Upper hull of a pool robot, 30,000 a year, in sun and chlorine. Datum: floor midway between axles; x left, y rearward, mm.

- Lifted by its nose: 260 N forward at y −195, z 140.
- Chassis: cheeks to x ±141; front wall y −157, top z 135. Eight screws from below: x ±148.5, y −120, −23, 36, 116, z 146.
- Tracks outboard of x ±158; axles y ±153, z 87.
- Brushes Ø91: y −211, z 44.
- Filter 214×142 at y −39, its latches 26 wide to x ±117, lifts through z 160; magnets 15×6 at x ±118, y −8.
- Lid that carries the filter: stands on the deck to x ±135, from y −120 back to its seam with the hump, at y 24 on the deck and leaning back 0.3 mm per mm of height. It shuts the hump's open front.
- Pump outlet 89×81 at y 97; its cap's screws x ±57, y 49.5.
- Panel 176×27 at y −138; screws x ±99.
- Sensor windows 32×16: x ±110, y −213, z 121.5; screws from below x ±100 and ±120, y −186, z 132; leads Ø3.6 cross the chassis's front wall at x ±110.
- Rear: M20 charge socket x 92, z 85, cover Ø45 with its tether at z 103; drain flaps 68 wide, x ±93, to z 46.

Sun and chlorine point to ASA, and so many openings in one curved skin point to injection moulding. The wall is 3.5 mm.

The body is 314 mm wide, which leaves 1 mm to each track. Its side rails follow the tracks, and the deck between them is sunk to z 160, where the filter passes through. Behind it a hump rises round the pump's outlet.

The grip is an opening of 166 × 33 mm behind the nose, with its edges rounded by 2.5 mm for the fingers. A 3 mm liner runs from its edge down to z 105. With the deck and the front skin it forms an inverted channel, much stiffer than a bare bar of skin. The eight screws share the 260 N, 33 N each on average; the front ones will take more.

Each sensor looks out of a funnel that widens forward from 32.4 × 16.4 mm and ends in a rounded lip. Behind the nose a rib laps the chassis's front wall, and suction in the hull draws it on.

CAD program (CadQuery, mm):

```python
"""Upper shell."""

import math
import cadquery as cq

DRAFT = 0.7
SHUT_OFF = 3.5  # the lean of edges at which the halves of a mould shut on each other
WALL = 3.5
SIDES = (1, -1)
AXLE_Y, AXLE_Z = 153, 87
BODY_X, RAIL_R, DECK_Z, DECK_X, SPLIT_Z, SKIRT_Z = 157, 79, 160, 138.5, 84, 38
BRUSH_MOUTH = (131, 89)
HANDLE = ((83, -195, 5), (83, -162, 27), (-83, -162, 27), (-83, -195, 5))
HANDLE_FOOT = 105
EYE_X, EYE_Y, EYE_Z, EYE, EYE_R = 110, -213, 121.5, (32, 16), 3
EYE_MOUTH, EYE_MOUTH_R, EYE_LIP = (37.5, 20.5), 6.5, 2.5
EYE_SCREW_Y, EYE_SCREW_X, EYE_TOP = -186, 10, 132
CHARGE_X, CHARGE_Z, CHARGE_SEAT, CHARGE_COVER_D = 92, 85, 224, 45
TETHER_Y = 18
DRAIN_X = 93
DRAIN_WIDTH = 68
DRAIN_TOP = 46
DRAIN_R = 12
SHELL_SCREW_X, SHELL_SCREW_YS, LEDGE_Z = 148.5, (-120, -23, 36, 116), 146
CREASE_X, FOOT_X = 102, 146
HUMP = (((85, 216.5), (169, 230), (68, 161), 133, 0.25),
        ((123, 202), (178, 210), (112, 161), 129, 0.5),
        ((162, 184), (193, 188), (153, 160.5), 124, 0.75),
        ((195, 164), (209, 165), (188, 150.5), 120, 0.92),
        ((215, 141), (220, 141), (210, 132), 118, 1),
        ((222.5, 112), (224, 112), (222, 108), 118, 1),
        ((224, 94), (225, 94), (223.8, 92), 118, 1),
        ((224.8, 76), (225.6, 76), (224.7, 75), 118, 1),
        ((225.6, 57), (226.3, 57), (225.5, 57), 118, 1),
        ((226.6, SKIRT_Z), (227.2, SKIRT_Z), (226.5, SKIRT_Z), 118, 1))
RIM_Z, RIM_SLOPE, RIM_X, RIM_WAIST, RIM_TAIL, RIM_FULLNESS = 222.5, 0.155, 107, -21, 162, 2.25
SEAM_Y, SEAM_LEAN = 24, 0.3
PUMP_Y = 97
SURROUND_SCREWS = ((57, 49.5), (-57, 49.5))
MAGNET_X, MAGNET_Y, MAGNET_D, MAGNET_H = 118, -8, 15, 6
PANEL_Y = -138
PANEL_TRAY = (176, 27)
PANEL_SCREW_X = 99
PANEL_BOSS_Z = 150
CHASSIS_X = 141
FRONT_WALL_TOP = 135
LEAD_NOTCH = 4
BASKET_Y = -39
LATCH_X = 106.8
LATCH_WIDTH = 26
LATCH_FLARE = 7.6
PILOT = {2.2: 1.75, 2.9: 2.3, 3.5: 2.8, 4.2: 3.35}
CLEAR = {2.2: 2.4, 2.9: 3.2, 3.5: 3.8, 4.2: 4.5}


def polar(r, degrees):
    return r * math.cos(math.radians(degrees)), r * math.sin(math.radians(degrees))


def slope(degrees):
    return math.tan(math.radians(degrees))


def rim_z(y):
    return RIM_Z + RIM_SLOPE * y


def seam_y(z):
    return SEAM_Y + SEAM_LEAN * (z - DECK_Z)


RIM = cq.Plane((0, 0, RIM_Z), (1, 0, 0), (0, -RIM_SLOPE, 1))
CORNER_Y = seam_y(RIM_Z) / (1 - SEAM_LEAN * RIM_SLOPE)  # where the seam crosses the rim
FORWARD = cq.Location(cq.Plane((0, 0, 0), (1, 0, 0), (0, -1, 0)))
SIDEWAYS = cq.Location(cq.Plane((0, 0, 0), (0, 1, 0), (1, 0, 0)))


def oblong(length, width, r=0, x=0, y=0):
    return tuple((x + a * length / 2, y + b * width / 2, r) for a, b in ((1, 1), (-1, 1), (-1, -1), (1, -1)))


def turns(corners):
    """Each corner with its radius and the directions into and out of it."""
    points = [cq.Vector(c[0], c[1], 0) for c in corners]
    for k, p in enumerate(points):
        yield p, corners[k][2] if len(corners[k]) > 2 else 0, (p - points[k - 1]).normalized(), (points[(k + 1) % len(points)] - p).normalized()


def grown(corners, by):
    """The same outline, moved outward."""
    sense = math.copysign(1, sum(a[0] * b[1] - a[1] * b[0] for a, b in zip(corners, (*corners[1:], corners[0]))))
    out = []
    for p, r, u, v in turns(corners):
        q = p + (u + v).cross(cq.Vector(0, 0, sense)) * (by / (1 + u.dot(v)))
        out.append((q.x, q.y, max(r + by * sense * math.copysign(1, u.cross(v).z), 0.3) if r else 0))
    return tuple(out)


def outline(corners, z=0):
    """A closed wire through corners (x, y) or (x, y, radius)."""
    ends, edges, up = [], [], cq.Vector(0, 0, z)
    for p, r, u, v in turns(corners):
        back = r * math.tan(math.acos(max(-1, min(1, u.dot(v)))) / 2)
        ends.append((p - u * back + up, p + v * back + up, u))
    for (a, b, u), (c, _, _) in zip(ends, ends[1:] + ends[:1]):
        if (b - a).Length > 1e-6:
            edges.append(cq.Edge.makeTangentArc(a, u, b))
        edges.append(cq.Edge.makeLine(b, c))
    return cq.Wire.assembleEdges(edges)


def prism(corners, z0, z1, draft=DRAFT):
    """The outline at z0, narrowing toward z1."""
    if not draft:
        return cq.Solid.extrudeLinear(cq.Face.makeFromWires(outline(corners, z0)), cq.Vector(0, 0, z1 - z0))
    return cq.Solid.makeLoft([outline(corners, z0), outline(grown(corners, -abs(z1 - z0) * slope(draft)), z1)], True)


def peg(x, y, z0, z1, d, draft=DRAFT):
    """A boss or a core pin, d across at z0, narrowing toward z1."""
    height, base, way = abs(z1 - z0), cq.Vector(x, y, z0), cq.Vector(0, 0, z1 - z0)
    if not draft:
        return cq.Solid.makeCylinder(d / 2, height, base, way)
    return cq.Solid.makeCone(d / 2, d / 2 - height * slope(draft), height, base, way)


def pilot(x, y, z0, z1, screw):
    """The cored hole of a tapping screw, with a lead-in at z0."""
    return peg(x, y, z0, z1, PILOT[screw] + 0.1, 0.55).fuse(peg(x, y, z0, z0 + math.copysign(0.6, z1 - z0), PILOT[screw] + 1, 45))


def keyed(d, flat, z0, z1, draft=DRAFT):
    """A round with one flat toward +y."""
    return peg(0, 0, z0, z1, d, draft).intersect(prism(oblong(2 * d, 2 * d, 0, 0, flat - d), z0, z1, draft))


def across(corners, x0, x1):
    """An outline in (y, z), drawn out along x."""
    return prism(corners, x0, x1, 0).moved(SIDEWAYS)


def both(shape):
    return cq.Compound.makeCompound([shape, shape.mirror("YZ")])


def sunk(net, depth):
    """The hump's net moved out of the body by depth; a negative depth moves it in."""
    out = []
    for k, ring in enumerate(net):
        out.append([])
        for i, p in enumerate(ring):
            along = net[min(k + 1, len(net) - 1)][i] - net[max(k - 1, 0)][i]
            before = ring[i - 1] if i else p * 2 - ring[1]
            after = ring[i + 1] if i + 1 < len(ring) else mirrored([ring[-2]])[0] if abs(p.x) < 1e-6 else p * 2 - ring[-2]
            a, b = ((step.cross(along)).normalized() for step in (p - before, after - p))
            out[-1].append(p - (a + b) * (depth / (1 + a.dot(b))))
    return out


def landed(ring, toward, plane):
    """The ring slid along the skin, in line with the next ring, until it lies in the plane."""
    return [p + (q - p) * ((plane.origin - p).dot(plane.zDir) / (q - p).dot(plane.zDir)) for p, q in zip(ring, toward)]


def spline(points):
    return cq.Edge.makeSpline(points, parameters=[float(k) for k in range(len(points))], scale=False)


def mirrored(points):
    return [cq.Vector(-p.x, p.y, p.z) for p in reversed(points)]


def rim_point(degrees):
    """The oval rim in plan: 0 is the nose, 90 the waist, 180 the tail."""
    c, s = polar(1, degrees)
    if degrees <= 90:
        return cq.Vector(RIM_X * s, RIM_WAIST - RIM_X * c, 0)
    size = (abs(s) ** RIM_FULLNESS + abs(c) ** RIM_FULLNESS) ** (-1 / RIM_FULLNESS)
    return cq.Vector(RIM_X * s * size, RIM_WAIST - (RIM_TAIL - RIM_WAIST) * c * size, 0)


RIM_LINE = [rim_point(k / 2) for k in range(361)]


def hump_ring(crease, centre, foot, knee, flatness):
    """From the foot by the rail up the flank to the crease, then across the back to the centre line."""
    flank = []
    for t in (1, 0.86, 0.72, 0.56, 0.38, 0.19):
        h = 1 - 1.2 * t + 0.2 * t ** 6
        flank.append(cq.Vector(CREASE_X + (knee - CREASE_X) * (1 - h) + (FOOT_X - knee) * t ** 6, *(f + (c - f) * h for c, f in zip(crease, foot))))
    start = min(range(180, 361), key=lambda k: abs(RIM_LINE[k].x - CREASE_X)) / 2
    arc, back = [rim_point(start + (180 - start) * k / 7) for k in range(8)], []
    for k, p in enumerate(arc):
        u = (1 - flatness) * p.x / arc[0].x + flatness * (1 - k / 7)
        v = (1 - flatness) * (p.y - arc[0].y) / (RIM_TAIL - arc[0].y) + flatness * (1 - (1 - k / 7) ** 2)
        back.append(cq.Vector(CREASE_X * u, *(c + (e - c) * v for c, e in zip(crease, centre))))
    return flank + back


def hump(depth=0):
    """The white hump behind the lid, with the shell's rear wall."""
    first = ((CORNER_Y, rim_z(CORNER_Y)), (RIM_TAIL, rim_z(RIM_TAIL)), (seam_y(DECK_Z + 1), DECK_Z + 1), 134, 0)
    net = sunk([hump_ring(*row) for row in (first, *HUMP)], -depth)
    roof = cq.Plane(RIM.origin - RIM.zDir * depth, RIM.xDir, RIM.zDir)
    floor = cq.Plane((0, 0, SKIRT_Z - depth), (1, 0, 0), (0, 0, 1))
    top = landed(net[0][6:], net[1][6:], roof)
    corner_y = (seam_y(roof.origin.z - RIM_SLOPE * roof.origin.y)) / (1 - SEAM_LEAN * RIM_SLOPE)
    top[0] = cq.Vector(net[0][6].x - depth * 0.4, corner_y, roof.origin.z + RIM_SLOPE * (corner_y - roof.origin.y))
    net[0], net[-1] = [cq.Vector(p.x, seam_y(p.z), p.z) for p in net[0][:6]] + top, landed(net[-1], net[-2], floor)
    net = [[cq.Vector(FOOT_X, r[0].y, r[0].z), *r[1:]] for r in net]
    return closed_hump(net, floor)


def closed_hump(net, floor):
    """Lofts flanks and back as one sheet, and shuts it with flat faces: roof, seam, sides and floor."""
    rings = [[spline(r[:7]), spline(r[6:] + mirrored(r[6:-1])), spline(mirrored(r[:7]))] for r in net]
    sheet = cq.Solid.makeLoft([cq.Wire.assembleEdges(r) for r in rings]).Faces()[:3]  # flank, back, flank
    foot, crease, heel = net[0][0], net[0][6], net[-1][0]
    toe, flip, line = cq.Vector(FOOT_X, seam_y(floor.origin.z), floor.origin.z), lambda p: mirrored([p])[0], cq.Edge.makeLine
    rails = sorted((e for face in sheet for e in face.Edges()), key=lambda e: e.Center().x)
    caps = [[rings[0][1], line(crease, flip(crease))],
            [rings[0][0], line(crease, flip(crease)), rings[0][2], line(flip(foot), flip(toe)), line(flip(toe), toe), line(toe, foot)],
            [*rings[-1], line(flip(heel), flip(toe)), line(flip(toe), toe), line(toe, heel)],
            [rails[-1], line(heel, toe), line(toe, foot)],
            [rails[0], line(flip(heel), flip(toe)), line(flip(toe), flip(foot))]]
    faces = [cq.Face.makeFromWires(cq.Wire.assembleEdges(edges)) for edges in caps]
    return cq.Solid.makeSolid(cq.Shell.makeShell([*sheet, *faces]))


def arch(depth=0):
    """The shell without its hump: rails that follow the tracks, the round front, and the deck sunk between them."""
    r, deck = RAIL_R - depth, DECK_Z - depth
    body = (
        cq.Workplane("YZ", origin=(0, 0, AXLE_Z))
        .slot2D(2 * AXLE_Y + 2 * r, 2 * r)
        .extrude(BODY_X + 5, both=True)
        .intersect(prism(oblong(2 * (BODY_X - depth), 500), SPLIT_Z - depth, 170))
    )
    if not depth:
        body = body.edges().filter(lambda e: abs(e.Center().x) > BODY_X - 2 and e.Center().z > SPLIT_Z + 1).fillet(2)
    half = DECK_X + math.sqrt(2) * depth
    scoop = prism(((half - 20, AXLE_Y), (20 - half, AXLE_Y), (20 - half, -200, 12), (half - 20, -200, 12)), 140, 170, -45)
    above = ((-215, 142.5 - depth * 1.1), (-181, deck, 108 - depth), (50, deck), (60, 150), (AXLE_Y, 150), (AXLE_Y, 175), (-215, 175))
    valley = (
        cq.Workplane("XZ", origin=(0, AXLE_Y, AXLE_Z))
        .polyline([(half - 10, 63), (half + 10, 83), (-half - 10, 83), (10 - half, 63)])
        .close()
        .revolve(100.0, (0, 0, 0), (-1, 0, 0))
    )
    return body.cut(scoop.intersect(across(above, -BODY_X, BODY_X))).cut(valley)


def hull(depth=0):
    return arch(depth).union(hump(depth))


def eye_loft(more=0, top=None):
    """The funnel from the shell's front to a sensor's window, which fills its far end. With more it is that much wider, and reaches up to top."""
    wires = []
    for (width, height), r, y in ((EYE_MOUTH, EYE_MOUTH_R, -231), ((EYE[0] + 0.4, EYE[1] + 0.4), EYE_R + 0.2, EYE_Y + 2 * bool(more))):
        low, high, x = EYE_Z - height / 2 - more, top or EYE_Z + height / 2, width / 2 + more
        lean = (high - low) * slope(DRAFT) * bool(more)
        wires.append(outline(((EYE_X + x + lean, high, r), (EYE_X - x - lean, high, r), (EYE_X - x, low, r + more), (EYE_X + x, low, r + more)), -y).moved(FORWARD))
    return cq.Solid.makeLoft(wires, True)


def eye_recess():
    return eye_loft().fuse(prism(oblong(EYE[0] + 0.4, EYE[1] + 0.4, EYE_R + 0.2, EYE_X, EYE_Z), -EYE_Y, -EYE_Y - 2, 0).moved(FORWARD))


def handle_hole():
    return prism(HANDLE, DECK_Z + 1, HANDLE_FOOT - 1, 1)


def panel_cups():
    return [peg(s * PANEL_SCREW_X, PANEL_Y, DECK_Z + 1, PANEL_BOSS_Z, 8.2) for s in SIDES]


def charge_port():
    """The flat seat of the charge cover, the socket's hole with its flat, and the hole of the tether."""
    at = cq.Location(cq.Plane((CHARGE_X, 0, CHARGE_Z), (-1, 0, 0), (0, 1, 0)))
    holes = [keyed(20.4, 9.3, CHARGE_SEAT + 1, CHARGE_SEAT - 7, 0), peg(0, TETHER_Y, CHARGE_SEAT + 1, CHARGE_SEAT - 7, 3.4, 0)]
    return peg(0, 0, CHARGE_SEAT + 6, CHARGE_SEAT, CHARGE_COVER_D + 1.2, 3).fuse(*holes).moved(at)


def shell_reliefs():
    """What is open from below: the wheel arches, the brush mouth, the drain notches, and the corners where the chassis's cheeks come up."""
    r = RAIL_R - 10
    top, foot = AXLE_Y + r * slope(45 - SHUT_OFF / 2), AXLE_Y + r * (slope(45 - SHUT_OFF / 2) + 2 * slope(SHUT_OFF))
    arches = across(((top, AXLE_Z + r, r), (-top, AXLE_Z + r, r), (-foot, AXLE_Z - r), (foot, AXLE_Z - r)), BODY_X - 7, BODY_X + 40)
    mouth = prism(oblong(2 * BRUSH_MOUTH[0], 40, 4, 0, BRUSH_MOUTH[1] - 20), 200, 280, 0).moved(FORWARD)
    drain = prism(grown(oblong(DRAIN_WIDTH, 40, DRAIN_R, DRAIN_X, DRAIN_TOP - 20), 0.3), -210, -280, 0).moved(FORWARD)
    corner = prism(oblong(80, 560, 0, CHASSIS_X + 35.8), SPLIT_Z, 0, -SHUT_OFF)
    return [both(arches), mouth, both(drain), both(corner)]


# The solid hull, with the rounded mouths of the handle and the sensors
handle_mouth = cq.selectors.BoxSelector((-90, -197, 145), (90, -160, 165), boundingbox=True)
eye_mouths = cq.selectors.BoxSelector((-135, -230, 105), (135, -216, 140), boundingbox=True)
shell = (
    hull()
    .cut(handle_hole())
    .edges(handle_mouth)
    .fillet(2.5)
    .cut(both(eye_recess()))
    .edges(eye_mouths)
    .fillet(EYE_LIP)
)

# The hollow, which leaves walls around the handle and the sensors
hollow = hull(WALL).cut(prism(grown(HANDLE, 3), DECK_Z + 1, HANDLE_FOOT, 1)).cut(both(eye_loft(2.8, 142)))
shell = shell.cut(hollow)
for relief in shell_reliefs():
    shell = shell.cut(relief)
inside = arch(WALL / 2).val()

# The rib that shuts off the brush well laps the chassis's front wall, and the suction draws it on
rib = oblong(2 * CHASSIS_X - 10.4, 2.3, 0, 0, -159.45)
rib = prism(rib, DECK_Z - 2, FRONT_WALL_TOP - 8, 0.6).fuse(
    prism(grown(rib, (FRONT_WALL_TOP - 6 - DECK_Z) * slope(0.6)), FRONT_WALL_TOP - 8, FRONT_WALL_TOP - 10, 10)
)
rib = rib.fuse(prism(oblong(2 * CHASSIS_X - 6.8, 2.3, 0, 0, -159.45), DECK_Z - 2, FRONT_WALL_TOP + 0.5, 0.6))
shell = shell.union(both(prism(((61, -159.4), (61, -161.6), (69.7, -164.2), (69.7, -159.4)), DECK_Z - 2, FRONT_WALL_TOP - 7, 0.6)))
shell = shell.union(rib.cut(both(prism(oblong(LEAD_NOTCH + 0.3, 9, 0, EYE_X, -160), FRONT_WALL_TOP - 11, FRONT_WALL_TOP + LEAD_NOTCH, 0.55))))

for s in SIDES:
    for y in SHELL_SCREW_YS:
        tie = prism(oblong(4, 4.6, 0, s * (SHELL_SCREW_X + 4), y), AXLE_Z + RAIL_R - 2.5, LEDGE_Z + 11)
        boss = peg(s * SHELL_SCREW_X, y, AXLE_Z + RAIL_R - 1.5, LEDGE_Z, 7.6).fuse(tie)
        shell = shell.union(boss.cut(pilot(s * SHELL_SCREW_X, y, LEDGE_Z, LEDGE_Z + 17, 3.5)))
    for x in (EYE_X - EYE_SCREW_X, EYE_X + EYE_SCREW_X):
        boss = peg(s * x, EYE_SCREW_Y, DECK_Z, EYE_TOP, 7).intersect(inside)
        shell = shell.union(boss.cut(pilot(s * x, EYE_SCREW_Y, EYE_TOP, EYE_TOP + 18, 2.9)))
    shell = shell.union(peg(s * PANEL_SCREW_X, PANEL_Y, DECK_Z - 1, PANEL_BOSS_Z - 2.5, 13))
    shell = shell.union(peg(s * MAGNET_X, MAGNET_Y, DECK_Z - 1, DECK_Z - MAGNET_H - 2, MAGNET_D + 4.5))
for x, y in SURROUND_SCREWS:
    shell = shell.union(peg(x, y, rim_z(y) - 1.5, rim_z(y) - 13, 7.2))
rear = hump(WALL / 2)
for s in SIDES:
    shell = shell.union(prism(oblong(2.4, 7, 0, CHARGE_X + s * 11.8, CHARGE_SEAT - 1), 124, CHARGE_Z - 9, 0).intersect(rear))
for hole in (charge_port(), *panel_cups()):
    shell = shell.cut(hole)

# Openings for the basket, the panel and the pump
shell = (
    shell
    .cut(prism(oblong(2 * LATCH_X + 2, 160, 24, 0, -32), DECK_Z + 1, DECK_Z - WALL - 1, 0).cut(hump()))
    .cut(prism(oblong(2 * (LATCH_X + LATCH_FLARE + 5), LATCH_WIDTH + 6, 3, 0, BASKET_Y), DECK_Z + 1, DECK_Z - WALL - 1, 0))
    .cut(prism(oblong(PANEL_TRAY[0] + 1, PANEL_TRAY[1] + 1, 4.5, 0, PANEL_Y), DECK_Z + 1, DECK_Z - WALL - 1, 0))
    .cut(prism(oblong(100, 84, 18, 0, PUMP_Y + 1), 220, 255, 0))
)
for x, y in SURROUND_SCREWS:
    shell = shell.cut(peg(x, y, rim_z(y) + 1, rim_z(y) - 14, PILOT[3.5] + 0.1, 0.55))
for s in SIDES:
    shell = shell.cut(peg(s * PANEL_SCREW_X, PANEL_Y, PANEL_BOSS_Z, PANEL_BOSS_Z - 3, CLEAR[2.9], 0))
    shell = shell.cut(peg(s * MAGNET_X, MAGNET_Y, DECK_Z - MAGNET_H - 2, DECK_Z - 1, MAGNET_D + 0.2))

result = shell
```
